Please design the plate that sits between a motor's lamination stack and its end bells, one at each end, so 10,000 a year. Datum: the stack's face, z = 0, on the motor's axis.

The stack is 56.4 square, with its corners cut away beyond 18.3 from both centrelines for screw keys. Inside it sits a wound star, whose twelve pointed tooth tips reach radius 25.65. The plate must stop those tips axially. The coils and the insulation between them reach radius 24.7 and have to pass through it.

From the other side a bell enters with a register of 52.56 diameter, 1.5 long, which the plate must centre. Four M3 screws pass at (24.5, 15.3) and its quarter turns. Two 3.5 mm spring pins grip at (24.5, -15.3) and (-24.5, 15.3). The same plate has to serve at both ends, turned over.

Two diameters do the work. A bore of 52.6, 1.6 deep, takes the bell's register with 0.04 mm of play and 0.1 mm to spare in depth. Behind it a lip 0.4 mm thick closes in to 49.8. That catches each tooth tip by 0.75 mm, yet leaves 0.2 mm a side for coils and insulation to pass.

Together these make a 2 mm plate. I blank it from 5052-H32 sheet to the stack's own outline, then bore both diameters in one go, since punching alone wouldn't centre a bell well enough.

Turned over, the screw and pin positions swap sides. So the plate has eight equal 3.5 mm holes: the pins grip in two, the M3 screws pass freely through four, and it fits either way round. The thinnest web, between a hole and the register bore, is 0.8 mm. It only has to survive drilling and the pins' grip.

CAD program (FreeCAD, mm):

```python
"""End plate. The lip at z = 0 faces the stack. Eight like holes take the screws and the pins whichever way round it lies."""

import math
import FreeCAD as App
import Part
from FreeCAD import Vector

FLUTE_R = 4.5
TIE = (24.5, 15.3)
REGISTER_D = 52.6
DOWEL_D = 3.5
STACK_SQUARE, STACK_FLUTE, STACK_LOBE_R = 56.4, 18.3, 1.2
PLATE_T = 2
PLATE_LIP_D, PLATE_LIP = 49.8, 0.4  # the tooth tips stop on the end plates' lips


def polar(r, angle):
    return (r * math.cos(math.radians(angle)), r * math.sin(math.radians(angle)))


def turned(point, angle):
    c, s = polar(1, angle)
    return (point[0] * c - point[1] * s, point[0] * s + point[1] * c)


TIES = [turned(TIE, 90 * k) for k in range(4)]


def outline(points):
    """A face through (x, y, corner radius), with every corner square."""
    corners = [Vector(x, y, 0) for x, y, _ in points]
    arcs = []
    for i, corner in enumerate(corners):
        radius = points[i][2]
        back = (corners[i - 1] - corner).normalize()
        ahead = (corners[(i + 1) % len(corners)] - corner).normalize()
        middle = corner + (back + ahead) * (radius * (1 - math.sqrt(0.5)))
        arcs.append((corner + back * radius, middle, corner + ahead * radius))
    edges = []
    for i, arc in enumerate(arcs):
        edges.append(Part.Arc(*arc).toShape())
        edges.append(Part.LineSegment(arc[2], arcs[(i + 1) % len(arcs)][0]).toShape())
    return Part.Face(Part.Wire(edges))


def fluted_points(square, flute, lobe_r):
    """The body's square with a flute in each corner, for the key of the mounting screws."""
    quarter = [(square / 2, flute, lobe_r), (flute, flute, FLUTE_R), (flute, square / 2, lobe_r)]
    return [(*turned(p, 90 * k), p[2]) for k in range(4) for p in quarter]


STACK_POINTS = fluted_points(STACK_SQUARE, STACK_FLUTE, STACK_LOBE_R)
PLATE_HOLES = [(x, side * y) for x, y in TIES for side in (1, -1)]

plate = outline(STACK_POINTS).extrude(Vector(0, 0, PLATE_T))
plate = plate.cut(Part.makeCylinder(REGISTER_D / 2, PLATE_T, Vector(0, 0, PLATE_LIP)))
plate = plate.cut(Part.makeCylinder(PLATE_LIP_D / 2, PLATE_T + 2, Vector(0, 0, -1)))
for x, y in PLATE_HOLES:
    plate = plate.cut(Part.makeCylinder(DOWEL_D / 2, PLATE_T + 2, Vector(x, y, -1)))

result = plate
Part.show(result)
```
